The rover's camera pans and tilts on two like joints. Design the fixed core of the joint, one part for both; four a year.

Heights count from its seat on a polymer mast part, which has a 20 bore (20.3 for tilt), four steel sleeves for M3 screws from behind on a 27 circle (at 45°), and 2.5 dowel holes at (0, 13.5) and (−13.5, 0).
- Motor: 16 across, enters from behind, front face at 29.5; pilot 7 × 2, two M2 threads on a 12 circle.
- Bearings: 20 × 27 × 4, starting at 10 and 27.5, then an M20 × 1 nut up to 37.5.
- The turning sleeve starts at 6, with a 25 bore; its cap closes at 39.5. Its four screw heads hang down to 3, outside a 38.3 circle.
- Pan only: a loose stop ring, 2 thick, bore 34.3, turns on the seat and must not lift.
- Tilt only: a 2 × 6 stop pin at (15, 0), tip at 7.2.

The worst load, at launch, is 100 N across the joint with 5 N m of bending.

Motor inside, bearings outside: the post is a thin tube with a flange, turned from 7075 and then drilled on the mill.

A 19.95 spigot centres it in pan's 20 bore; in tilt's 20.3 bore the two dowels do that. The flange is 5 thick, which leaves 1 under the turning sleeve. Its first 2.3 is 34 across, so the stop ring turns there with 0.3 of play, and a 37 lip above keeps the ring down. The lip passes 0.7 inside the sleeve's screw heads. The flange also holds the M3 threads, both dowels and a blind hole for the tilt pin.

A 22 neck ends in the shoulder for the first bearing. The seats are 0.02 under 20, so that the rings slide on and the nut clamps them. A relief at 31.5 gives the threading tool its run-out.

The motor's bore is 16.2, so the wall at the seats is 1.9. There 5 N m on 445 mm³ gives 11 MPa. The end wall, 8 thick, takes the motor's pilot and two M2 × 12 countersunk screws.

CAD program (build123d, mm):

```python
"""Gimbal post. Holds the gearmotor by its pilot, and carries the sleeve's bearings on its outside. Its lip keeps pan's stop ring down; tilt's stop pin stands in its flange.
Two dowels clock it, and its screws clamp it on steel sleeves that are bonded into the polymer, so neither creep nor cold slackens them."""

import math
from build123d import *

SLIDE = 0.02
STOP_PIN = (2, 6)
GIMBAL_BEARING, GIMBAL_BEARING_AT = (20, 27, 4), (10, 27.5)
POST_PCD = 27
POST_NOSE = 37.5
SLEEVE_SEAT = 9
SERVO_D = 16
SERVO_FACE = 29.5
SERVO_PCD = 12
POST_DOWEL, POST_DOWELS = (2.5, 8), [(0, POST_PCD / 2), (-POST_PCD / 2, 0)]
TILT_PIN_R = 15
TILT_PIN_IN = 1.2
RING_T = 2
CLEAR = {2: 2.4, 2.5: 2.9, 3: 3.4, 4: 4.5, 5: 5.5}
DOWN = (Align.CENTER, Align.CENTER, Align.MAX)
CUT = Mode.SUBTRACT


def polar(r, angle):
    return r * math.cos(math.radians(angle)), r * math.sin(math.radians(angle))


def circle_of(pcd, count, start=0):
    return [polar(pcd / 2, start + 360 * k / count) for k in range(count)]


def top(z):
    return Plane.XY.offset(z)


def holes(face, spots, d, depth, lead_in=0):
    with Locations(face), Locations(*spots):
        Cylinder(d / 2, depth, align=DOWN, mode=CUT)
        if lead_in:
            Cone(d / 2, d / 2 + lead_in, lead_in, align=DOWN, mode=CUT)


def countersunk(face, spots, m, depth):
    """Clearance holes for ISO 10642 heads."""
    holes(face, spots, CLEAR[m], depth, lead_in=(2.24 * m - CLEAR[m]) / 2)


def outline(points, plane=Plane.XY):
    """A polygon; a corner (x, y, r) is rounded."""
    with BuildSketch() as sketch:
        with BuildLine():
            Polyline(*[p[:2] for p in points], close=True)
        make_face()
        for x, y, r in (p for p in points if len(p) == 3):
            fillet(sketch.vertices().sort_by_distance((x, y, 0))[0], r)
    return plane * sketch.sketch


def turned(*steps):
    """Half the section of a round piece, from (diameter, z); a third number chamfers that corner."""
    points = [Vector(s[0] / 2, s[1]) for s in steps]
    cut = []
    for k, (p, step) in enumerate(zip(points, steps)):
        neighbours = (points[k - 1], points[(k + 1) % len(points)])
        cut += [p + (q - p).normalized() * step[2] for q in neighbours] if len(step) == 3 else [p]
    return outline([(p.X, p.Y) for p in cut], Plane.XZ)


TILT_PIN_AT = SLEEVE_SEAT - 3 + TILT_PIN_IN - STOP_PIN[1]

seat, (first, second), width = GIMBAL_BEARING[0] - SLIDE, GIMBAL_BEARING_AT, GIMBAL_BEARING[2]
with BuildPart() as post:
    revolve(turned((SERVO_D + 0.2, -2, 0.3), (19.95, -2, 0.3), (19.95, 0), (34, 0, 0.3), (34, RING_T + 0.3), (37, RING_T + 0.3), (37, 5, 0.3), (22, 5), (22, first), (seat, first), (seat, second + width),
                   (18.4, second + width), (18.4, second + width + 2), (seat, second + width + 2), (seat, POST_NOSE, 0.6), (7, POST_NOSE), (7, SERVO_FACE), (SERVO_D + 0.2, SERVO_FACE)), Axis.Z)
    holes(top(5), circle_of(POST_PCD, 4, 45), 3, 5)
    holes(top(5), POST_DOWELS, POST_DOWEL[0], 5)
    holes(top(5), [(TILT_PIN_R, 0)], STOP_PIN[0] + 0.1, 5 - TILT_PIN_AT)
    countersunk(top(POST_NOSE), circle_of(SERVO_PCD, 2), 2, POST_NOSE - SERVO_FACE)

result = post.part
```
